One box design serves two drawers: the upper carries electrics, the lower cutters and blanks. Origin: middle of the box's front, at its underside.

- It hangs between two runner rails 594.6 mm apart, screwed with M4 at 93, 273 and 463 mm back, 60 mm up.
- A separate steel front is joined to it. Handle screw heads, 9.5 mm wide, stand behind that front at x ±256, 55 mm up.
- Controls reach back through x ±125, from 71 mm up.
- The electrics plate, about 7 kg, stands on four pillars at x ±270, 98 and 498 mm back. Their bases need 7.1 mm holes.
- A lid is screwed to the sides with M4, 48 and 308 mm back, 109 mm up.
- Three cable grommets for 40 mm holes in 1.5 mm sheet face the rear.
- It needs an earth point.
- Blanks are 400 x 350 mm.
- 200 a year.

The grommets settle the sheet at 1.5 mm. I cut DC01 by laser and fold up four walls, so the box needs no tooling and few joints.

It is 594.6 mm wide to meet the rails, 540 mm deep and 120 mm high. The walls carry the rail and, above it, the lid screws. The pillars stand within 30 mm of the side walls, so the electrics load the stiff edges of the floor.

The front wall has a notch 320 mm wide that leaves 45 mm of wall standing. The controls pass through it with room for their nuts. Two 12 mm holes clear the handle screw heads, so the wall lies flat on the drawer's front.

An M4 thread in 1.5 mm sheet would have only two turns. Rail, lid and earth screws therefore get 5.4 mm holes for clinch nuts. The cable ports are 85 mm up in the rear wall, at x 0 and ±190.

The part in FreeCAD (millimetres):

```python
"""Drawer box. The brief's origin, the middle of the box's front at its underside, lies at (0, -18, 20) here."""

import FreeCAD as App
import Part
from FreeCAD import Vector

UP, DOWN = Vector(0, 0, 1), Vector(0, 0, -1)
RIGHT = Vector(1, 0, 0)
BACK = Vector(0, 1, 0)
SHEET, HEAVY_SHEET = 1.5, 2  # each is bent at an inside radius of its thickness
CLINCH_HOLE, STANDOFF_HOLE = 5.4, 7.1  # for self-clinching M4 nuts and standoffs
CAB_W = 700
TUBE = 40
CLEAR_W = CAB_W - 2 * TUBE
FRONT_DEEP = 20
RUNNER_T = 12.7
RUNNER_Y = 15
RUNNER_Z = 80
BOX_W, BOX_D, BOX_H, BOX_Z = CLEAR_W - 2 * RUNNER_T, 540, 120, 20
BOX_BACK = BOX_D - FRONT_DEEP + HEAVY_SHEET
BOX_PORTS, BOX_PORT_Z = (-190, 0, 190), 105  # cable ports in the back wall
BOX_LID_LAP = 22
HANDLE_X = 256
HANDLE_SPAN = 120
HANDLE_Z = 135
PORT = 40
MOUNTING_W, MOUNTING_D, MOUNTING_Y = 560, 420, 280


def grid(xs, ys, zs):
    return [Vector(x, y, z) for x in xs for y in ys for z in zs]


def pair(span, middle=0):
    return (middle - span / 2, middle + span / 2)


def drilled(d, depth, way, points):
    """Cutters for through holes that open at these points, in faces that look along way."""
    return [Part.makeCylinder(d / 2, depth + 2, p + way, way * -1) for p in points]


SIDES = (("left", -1), ("right", 1))
BOX_HOLES = {
    **{f"{name} lid": drilled(CLINCH_HOLE, SHEET, RIGHT * side, grid([side * BOX_W / 2], (30, 290), [BOX_Z + BOX_H - BOX_LID_LAP / 2])) for name, side in SIDES},
    **{f"{name} nut": drilled(CLINCH_HOLE, SHEET, RIGHT * side, grid([side * BOX_W / 2], [RUNNER_Y + y for y in (60, 240, 430)], [RUNNER_Z])) for name, side in SIDES},
    "earth": drilled(CLINCH_HOLE, SHEET, UP, [Vector(-275, BOX_BACK - 16, BOX_Z + SHEET)]),
    "handle": drilled(12, SHEET, BACK, grid(pair(2 * HANDLE_X), [BOX_BACK - BOX_D + SHEET], [HANDLE_Z - HANDLE_SPAN / 2])),
    "standoff": drilled(STANDOFF_HOLE, SHEET, DOWN, grid(pair(MOUNTING_W - 20), pair(MOUNTING_D - 20, MOUNTING_Y), [BOX_Z])),
    "port": drilled(PORT, SHEET, BACK, grid(BOX_PORTS, [BOX_BACK], [BOX_PORT_Z])),
}


def block(xs, ys, zs):
    """A box between these ranges."""
    return Part.makeBox(xs[1] - xs[0], ys[1] - ys[0], zs[1] - zs[0], Vector(xs[0], ys[0], zs[0]))


def rounded(xs, ys, zs, radius):
    """A box between these ranges, with its two lower edges along y rounded."""
    body = block(xs, ys, zs)
    middle = sum(ys) / 2
    edges = [e for e in body.Edges if abs(e.CenterOfMass.y - middle) < 1e-4 and abs(e.CenterOfMass.z - zs[0]) < 1e-4
             and e.BoundBox.YLength > (ys[1] - ys[0]) / 2]
    return body.makeFillet(radius, edges)


def folded(span, depth, width, t=SHEET):
    """A strip folded up at both ends, width wide about the XZ plane."""
    outside = rounded(pair(span), pair(width), (0, depth), 2 * t)
    inside = rounded(pair(span - 2 * t), pair(width + 2), (t, depth + 1), t)
    return outside.cut(inside)


def tray(width, length, depth, t=SHEET):
    """An open box folded from one sheet, its underside on z = 0, with relieved corners."""
    channels = []
    for span, other, turn in ((width, length, 0), (length, width, 90)):
        walls = [block(pair(t, x), pair(other - 2 * t - 0.4), (2 * t, depth)) for x in pair(span - t)]
        channel = folded(span, depth, other - 4 * t, t).multiFuse(walls).removeSplitter()
        channels.append(channel.rotated(Vector(0, 0, 0), UP, turn))
    return channels[0].fuse(channels[1]).removeSplitter()


box = tray(BOX_W, BOX_D, BOX_H).translated(Vector(0, BOX_BACK - BOX_D / 2, BOX_Z))
box = box.cut(rounded(pair(320), (-FRONT_DEEP, 0), (BOX_Z + 45, 2 * BOX_H), 10))  # room for the controls
box = box.cut([cutter for holes in BOX_HOLES.values() for cutter in holes])

result = box.removeSplitter()
Part.show(result)
```
